Whichever pole of a two-pole breaker senses a fault, both must open. This insulating bar links the two sensors to one catch and turns 7° to release it.

Datum: the bar's axis and the breaker's middle. Bearings of 7.25 mm bore are centred 26 mm either side, in walls between a middle bay 46.6 mm wide and pole chambers 32.6 mm wide, centred at ±45.

The steel catch, 22 mm wide, lies flat on the bar in the middle, with two 3 mm rivets 10 mm apart, 3 mm below the axis. A steel armature lies on the same face in each pole, as wide as the catch down to 4 mm below the axis and 31 mm wide from there on, its rivets 3 mm above the axis. On that face too, 12 mm below the axis, a spring of 4.8 mm bore pushes the bar back to rest.

The catch is pushed upward with about 43 N. A sensor pushes with about 5 N, 34 mm above the axis. The poles are 240 V apart, near arcs and heaters. 60,000 a year.

The bar bridges two live poles beside heaters, so it has to insulate and keep its shape when hot: compression moulded BMC.

It is a flat web, 3.5 mm thick, with a pad 31 mm wide in each pole and a middle part 46 mm wide. Round journals of 7 mm join them through the bearings. All plates lie on one flat face, which runs through the journals' axis. The mould parts there, so nothing is undercut.

A tab 22 mm wide reaches 16 mm down and carries a 4.5 mm spigot that centres the spring. Six 3.2 mm holes take the rivets.

A sensor's torque, 5 × 34 = 170 N·mm, passes through a journal: 16 × 170 / (π × 7³) = 2.5 MPa. It twists the flat web between journal and tab harder: 170 / (0.26 × 9 × 3.5²) = 5.9 MPa. The catch's 43 N bends the web beside the tab: 21.5 × 15 / 47 mm³ = 7 MPa. All three are low for BMC.

CAD program (FreeCAD, mm):

```python
"""Trip bar, drawn lying flat: x runs along its axis, y points from the breaker's back to its cover, which the brief calls up, and the plates lie on the face z = 0."""

import FreeCAD as App
import Part
from FreeCAD import Vector
from math import radians, tan

DRAFT = 1
WALL = 4
POLE_W = 34
BAY_W = 48
POLE_X, PARTITION_X = (BAY_W + POLE_W) / 2 + WALL, (BAY_W + WALL) / 2
POLES = (-POLE_X, POLE_X)
JOURNAL_D = 7
TRIP_WEB = 3.5
TRIP_RIVET = 3
TRIP_RIVET_PITCH = 10
PLATE_W = 22
CATCH_SPRING_DROP = 12
TRIP_TAB = 16
CATCH_RIVETS, ARMATURE_RIVETS = ([(s * TRIP_RIVET_PITCH / 2, z) for s in (-1, 1)] for z in (-TRIP_RIVET, TRIP_RIVET))


def peg(d, h):
    """A moulded peg or cored hole on z = 0 that narrows toward z = h."""
    return Part.makeCone(d / 2, d / 2 - abs(h) * tan(radians(0.6 * DRAFT)), abs(h), Vector(0, 0, 0), Vector(0, 0, h))


def outline(points, z):
    """The drafted outline at height z, from its square corners on z = 0, counterclockwise."""
    inset = z * tan(radians(DRAFT))
    corners = [Vector(x, y, z) for x, y in points]
    arcs = []
    for before, corner, after in zip(corners[-1:] + corners[:-1], corners, corners[1:] + corners[:1]):
        a = (corner - before).normalize()
        b = (after - corner).normalize()
        centre = corner + b - a
        # outer corners tighten toward the top, inner ones open
        r = 1 - inset * a.cross(b).z
        arcs.append(Part.Arc(centre - b * r, centre + (a - b).normalize() * r, centre + a * r))
    edges = []
    for arc, following in zip(arcs, arcs[1:] + arcs[:1]):
        edges.append(arc.toShape())
        edges.append(Part.LineSegment(arc.EndPoint, following.StartPoint).toShape())
    return Part.Wire(edges)


def web(points):
    """A drafted web, TRIP_WEB thick, on z = 0."""
    return Part.makeLoft([outline(points, 0), outline(points, TRIP_WEB)], True, True)


x, y, tab = (BAY_W - 2) / 2, (JOURNAL_D + 2) / 2, PLATE_W / 2
bar = web([(-x, -y), (-tab, -y), (-tab, -TRIP_TAB), (tab, -TRIP_TAB), (tab, -y), (x, -y), (x, y), (-x, y)])

parts = []
half = (POLE_W - 3) / 2
for x in POLES:
    parts.append(web([(x - half, -4), (x + half, -4), (x + half, 8), (x - half, 8)]))
for x in (-PARTITION_X, PARTITION_X):
    journal = Part.makeCylinder(JOURNAL_D / 2, 14)
    journal.Placement = App.Placement(Vector(x - 7, 0, 0), App.Rotation(Vector(0, 1, 0), 90))
    parts.append(journal)
parts.append(peg(4.5, -3).translated(Vector(0, -CATCH_SPRING_DROP, 0)))
bar = bar.multiFuse(parts).removeSplitter()

rivets = CATCH_RIVETS + [(x + u, v) for x in POLES for u, v in ARMATURE_RIVETS]
bar = bar.cut([peg(TRIP_RIVET + 0.2, -TRIP_WEB).translated(Vector(u, v, TRIP_WEB)) for u, v in rivets])

result = bar
Part.show(result)
```
